- The moving half of a gas regulator's valve: it shuts against a plastic seat, and a diaphragm in front pushes it open.
- Datum: the seat's rear face, z = 0, forward positive. The seat's bore is 8 mm with a sharp edge.
- The shut poppet must end 0.05 mm short of the diaphragm, which lies at z = 14.
- A 3.6 mm guide hole runs from z = −17.5 back to −24.
- A closing spring, 4.4 mm inside and 6 mm outside, pushes forward at z = −3 with 14 N.
- Working stroke 0.5 mm; 1 mm must be free.
- Round the seat's rear is a 14 mm well, through which the gas arrives. In it stands a filter basket, 10.4 mm inside, with a 4 mm hole in its floor for the stem; the gas leaves by its open top, at z = −4.
- Dry nitrogen, argon, helium or air, 10 bar behind the seat, up to 300 standard l/min. Some lines are high-purity.
- 420 a year.

Supply pressure and spring both shut the poppet: 1.0 × π × 4² = 50 N, plus 14 N. The diaphragm has to overcome these 64 N through the nose, which at 3 mm diameter carries 64 / 7.1 = 9 MPa.

The part is round throughout, so it is turned from 316L bar and electropolished, as it stands in the gas. Stem and nose are thin for their length, so each is turned in three steps.

A 120° cone meets the edge of the seat's bore. It centres itself there, though the 3.5 mm stem has 0.05 mm of play a side in its guide. The 10 mm head overlaps the bore by 1 mm all round and leaves 2 mm to the well for the gas.

The nose leaves 43 mm² of the seat's bore free, and the head about 17 mm² at the filter's rim, against about 11 mm² under the cone at full stroke, so the cone does the throttling. The stem ends at z = −23: 5.5 mm in the guide, and 1 mm from its floor.

The model, in build123d:

```python
"""Poppet. Its cone shuts the seat's lower edge; its nose then stands just short of the diaphragm.

Here z = 0 lies 14 mm behind the seat's rear face, which is at z = 14."""

import math
from types import SimpleNamespace as Sizes
from build123d import *

REG = Sizes(shoulder=13, thread_from=15.5, thread_to=25, floor=24, land=28, well=14, well_floor=-3.5, guide=3.6, way=6.5, outlet=6, outlet_y=14,
            port_floor=10, bore=30.5, recess=35, lead=0.5, ceiling=78, vent=2, vent_z=56, folds=2)
SEAT = Sizes(d=16, bore=8, z=14, h=2.5, squeeze=0.05)  # Cv about 0.5 wide open; 300 l/min lift the poppet 0.15, and the outlet droops 0.4 bar
POPPET = Sizes(nose=3, head=10, cone=120, under=11, stem=3.5, end=-9, gap=0.05, stroke=0.5, travel=1)


def half_section(*points):
    """Half section of a turned piece, from (diameter, z) pairs."""
    with BuildSketch(Plane.XZ) as half:
        Polygon(*[(d / 2, z) for d, z in points], align=None)
    return half.sketch


rise, tip = 1 / math.tan(math.radians(POPPET.cone / 2)) / 2, REG.land - POPPET.gap
with BuildPart() as poppet:
    revolve(half_section((0, POPPET.end), (POPPET.stem, POPPET.end), (POPPET.stem, POPPET.under), (POPPET.head, POPPET.under),
                    (POPPET.head, SEAT.z - rise * (POPPET.head - SEAT.bore)), (POPPET.nose, SEAT.z + rise * (SEAT.bore - POPPET.nose)),
                    (POPPET.nose, tip), (0, tip)))
    chamfer(poppet.edges().filter_by(GeomType.CIRCLE).sort_by(Axis.Z)[0], 0.3)

result = poppet.part
```
